This part joins a robot's lifting shaft to the light tube above it, and is also what stops the shaft at the bottom of its stroke.

Heights are from the shaft's top end:
- Shaft: Ø20, hardened, with a 90° cone seat in its side at −16.5 mm for an M6 cone-point screw
- Tube: Ø17.97 end, reaching down to +1 mm, with a Ø20 shoulder at +30 mm
- Stop: at −25 mm the part's underside must land on a urethane ring, Ø40.5 inside and Ø48 outside
- On its way up the part goes through a Ø50 hole
- Landing: 7.3 kg at 1.1 m/s, with 385 N of motor push; the screw nut and motor that turn as the shaft moves are stopped with it, and act like about 9 kg more
- The tube must come off without disturbing the shaft's setting
- 800 a year

Shaft and tube differ in diameter, so the coupling is a sleeve with two bores: 20.03 mm for the lowest 25.5 mm, then 18 mm up to its top. It is turned from 6061 and is 55 mm long, from the stop's level to the tube's shoulder.

One 1.5 mm slit runs the whole length. Four M4 screws close it, two on the shaft and two on the tube, so the upper pair can be loosened for the tube alone.

Friction alone should not take the landing. An M6 thread, 8.5 mm above the underside and a quarter turn from the slit, lets a cone-point screw sit in the shaft's seat and lock the height.

The body is Ø40 and would slip into the Ø40.5 ring. A rim of Ø47, 4 mm thick, therefore does the landing. It still passes the Ø50 hole with 1.5 mm all round.

The part in CadQuery (millimetres):

```python
"""Stop coupling. z = 0 is its underside, 25 below the top end of the shaft, which is called the quill here."""

import math
import cadquery as cq

CLEAR = {3: 3.4, 4: 4.5, 5: 5.5, 6: 6.6, 8: 9, 10: 11}
LEAD_IN = 0.5
SLIP = 0.03  # play of spigots and seats


def shifted(spots, dx):
    return [(x + dx, y) for x, y in spots]


QUILL_D = 20
QUILL_L = 410
CONE_SEATS = (6, 393.5)
CONE_SCREW = (6, 12)
SLIT = 1.5
CLAMP_SEAT = 8
COUPLING_D, COUPLING_L, COUPLING_RIM, COUPLING_SEAT, COUPLING_CLAMP, COUPLING_SCREWS_Z = 40, 55, (47, 4), 25, (14.5, 5, 4), (9, 19, 33, 47)
COUPLING_CONE_Z = CONE_SEATS[1] - QUILL_L + COUPLING_SEAT
EXTENSION_SEAT = 18


def bore(spots, z, d, depth, plane="XY"):
    """Holes from the level z; a positive depth goes down, a negative one up."""
    return cq.Workplane(plane).workplane(offset=z).pushPoints(spots).circle(d / 2).extrude(-depth)


def half_section(corners):
    """The sketch of a round piece from its corners (diameter, z), or (diameter, z, chamfer)."""
    return cq.Workplane("XZ").polyline([(d / 2, z) for d, z in chamfered(corners)]).close()


def chamfered(corners):
    out = []
    for k, (d, z, *size) in enumerate(corners):
        for other in (corners[k - 1], corners[(k + 1) % len(corners)]) if size else ():
            share = size[0] / math.hypot((other[0] - d) / 2, other[1] - z)
            out.append((d + (other[0] - d) * share, z + (other[1] - z) * share))
        out += [] if size else [(d, z)]
    return out


def clamp_slit(body, size, height, clamp, levels, cone_z):
    """The slit of a clamp collar, its screws across it, and the thread for the cone-point screw that sits in the quill."""
    slit = cq.Workplane("XY").box(size, SLIT, height, centered=(False, True, False))
    offset, head, screw = clamp
    spots = [(offset, -z) for z in levels]
    across = cq.Plane(origin=(0, 0, 0), xDir=(1, 0, 0), normal=(0, 1, 0))
    seats = (
        cq.Workplane(across)
        .workplane(offset=head)
        .pushPoints(shifted(spots, size / 2))
        .slot2D(size + CLAMP_SEAT, CLAMP_SEAT)
        .extrude(size / 2)
    )
    return (
        body.cut(slit)
        .cut(seats)
        .cut(bore(spots, head, CLEAR[screw], head, across))
        .cut(bore(spots, 0, screw, size / 2, across))
        .cut(bore([(0, -cone_z)], 0, CONE_SCREW[0], -size / 2, across))
    )


COUPLING_SECTION = [
    (QUILL_D + SLIP, 0, LEAD_IN), (COUPLING_RIM[0], 0, 0.3), (*COUPLING_RIM, LEAD_IN), (COUPLING_D, COUPLING_RIM[1]), (COUPLING_D, COUPLING_L, 0.8),
    (EXTENSION_SEAT, COUPLING_L, 0.3), (EXTENSION_SEAT, COUPLING_SEAT + LEAD_IN), (QUILL_D + SLIP, COUPLING_SEAT + LEAD_IN)]

coupling = half_section(COUPLING_SECTION).revolve(360, (0, 0, 0), (0, 1, 0))
coupling = clamp_slit(coupling, COUPLING_RIM[0], COUPLING_L, COUPLING_CLAMP, COUPLING_SCREWS_Z, COUPLING_CONE_Z)

result = coupling
```
